Crews reach the electronics of a rescue lifebuoy through this removable cover, which also carries the power button and the charging socket. It lies in a round recess 177 mm across, over a 140 mm opening, on a soft gasket with solid spacers under six M4 countersunk screws on a 158 mm circle. The button has a 16 mm threaded body with an 18 mm flange; the socket has a 13 mm body with a 19 mm flange. Both are held by nuts from behind and need flat faces for their sealing rings. It must stand sun, salt water and 1 m of submersion, with no screw head standing proud. 600 are made a year.

A flat disc does all of this, so it is cut on a router from ASA sheet, which keeps its colour and toughness in sun, and then countersunk. A laser would leave melted burrs under the sealing rings, and burnt ASA gives off hydrogen cyanide. No mould is needed for 600 a year.

The disc is 172 mm across, which leaves 2.5 mm all round in the recess. At 6 mm thick, 1 m of water puts about 2 MPa into a plain disc of 79 mm radius, and roughly twice that at the edge of a central hole: low for ASA. The thickness also takes the 9 mm countersinks with a straight 4.5 mm hole left below them.

The button sits in the middle, in a 16.2 mm hole, where a gloved thumb finds it. The socket's 13.2 mm hole is 29 mm to one side, so 14 mm of sheet remains between the two holes and both nuts can be turned.

The model, in FreeCAD:

```python
"""Hatch."""

import math

import FreeCAD as App
import Part
from FreeCAD import Vector

HATCH_D = 172
HATCH_PCD = 158
HATCH_SCREWS = 6
HATCH_T = 6
BUTTON_D = 16
SOCKET_D = 13
SOCKET_X = -29
PANEL_PLAY = 0.2
M4_CLEAR = 4.5
M4_SINK = 9


def ring_of(pcd, count, start=0):
    angles = [math.radians(start + 360 * k / count) for k in range(count)]
    return [Vector(pcd / 2 * math.cos(a), pcd / 2 * math.sin(a), 0) for a in angles]


HATCH_HOLES = ring_of(HATCH_PCD, HATCH_SCREWS, 90)

hatch = Part.makeCylinder(HATCH_D / 2, HATCH_T)
hatch = hatch.cut(Part.makeCylinder((BUTTON_D + PANEL_PLAY) / 2, HATCH_T + 2, Vector(0, 0, -1)))
hatch = hatch.cut(Part.makeCylinder((SOCKET_D + PANEL_PLAY) / 2, HATCH_T + 2, Vector(SOCKET_X, 0, -1)))
for p in HATCH_HOLES:
    hatch = hatch.cut(Part.makeCylinder(M4_CLEAR / 2, HATCH_T + 2, p + Vector(0, 0, -1)))
    # 90 degree countersink: as deep as its radius
    hatch = hatch.cut(Part.makeCone(M4_SINK / 2, 0, M4_SINK / 2, p + Vector(0, 0, HATCH_T), Vector(0, 0, -1)))

result = hatch
Part.show(result)
```
